Each jaw of a small gripper hangs on a crank and on this arm, which keeps the jaw from tipping. Take the pivot at the base as the datum.

- At the datum, a pin with a 4 mm spigot, 1.7 mm long, is pressed in from behind and turns with the arm. An M3 cap screw enters it from the front.
- At 41 mm, a brass bush with a 6.5 mm seat is pressed in from behind.
- The arm runs between the base and the jaw's finger, whose facing surfaces are 3.7 mm apart.
- An identical arm works in the same plane, mirrored about a line 4.2 mm from the datum. Both swing from 9° to 79° above horizontal.

The worst pull is 295 N, when the servo stalls with the claw wide open. At the base end it acts 3 mm behind the arm's mid-plane. The yearly need is 4,000, and there is no money for dies.

With 3.7 mm between its neighbours, a 2 mm plate leaves 0.85 mm of air on each side. The shape is flat, so it is laser-cut, and only the two seats are reamed, 4 mm and 6.5 mm.

The base eye has a 4 mm radius. Its partner's pivot is 8.4 mm away, so 0.4 mm remains between the eyes. The far end is 9 mm wide, which leaves 1.25 mm of metal each side of the bush.

The inner edge is relieved over its first half, and this sets the strength. The neck is 5.9 mm wide. Direct pull gives 295 / (5.9 × 2) = 25 MPa, the offset behind the plate adds about 190 MPa, and the neck's own sideways offset about 30 MPa. The total, near 245 MPa, is close to the 275 MPa yield of 6061-T6. A softer bending alloy would yield.

The part in CadQuery (millimetres):

```python
"""Link."""

import cadquery as cq

T = 2  # thickness
ARM = 41  # between pivots
BUSH_SEAT = 6.5
PIN_SEAT = 4
LINK_EYE, LINK_W = 8, 9  # at the base, at the finger
RELIEF_FROM, RELIEF_TO, RELIEF_RAMP, RELIEF_FLOOR = 2.5, 23, 4, 1.8


def link_blank():
    eye, edge = LINK_EYE / 2, LINK_W / 2
    relief = [(RELIEF_FROM, eye), (RELIEF_FROM + RELIEF_RAMP, RELIEF_FLOOR), (RELIEF_TO - RELIEF_RAMP, RELIEF_FLOOR), (RELIEF_TO, edge)]
    return (
        cq.Workplane("XY")
        .polyline([(0, eye), *relief, (ARM, edge)])
        .threePointArc((ARM + edge, 0), (ARM, -edge))
        .lineTo(0, -eye)
        .threePointArc((-eye, 0), (0, eye))
        .close()
        .extrude(T)
        .edges("|Z")
        .filter(lambda e: RELIEF_FROM - 1 < e.Center().x < RELIEF_TO + 1)
        .fillet(3)
    )


link = (
    link_blank()
    .faces(">Z")
    .workplane(origin=(0, 0, T))
    .pushPoints([(0, 0)])
    .hole(PIN_SEAT)
    .pushPoints([(ARM, 0)])
    .hole(BUSH_SEAT)
)

result = link
```
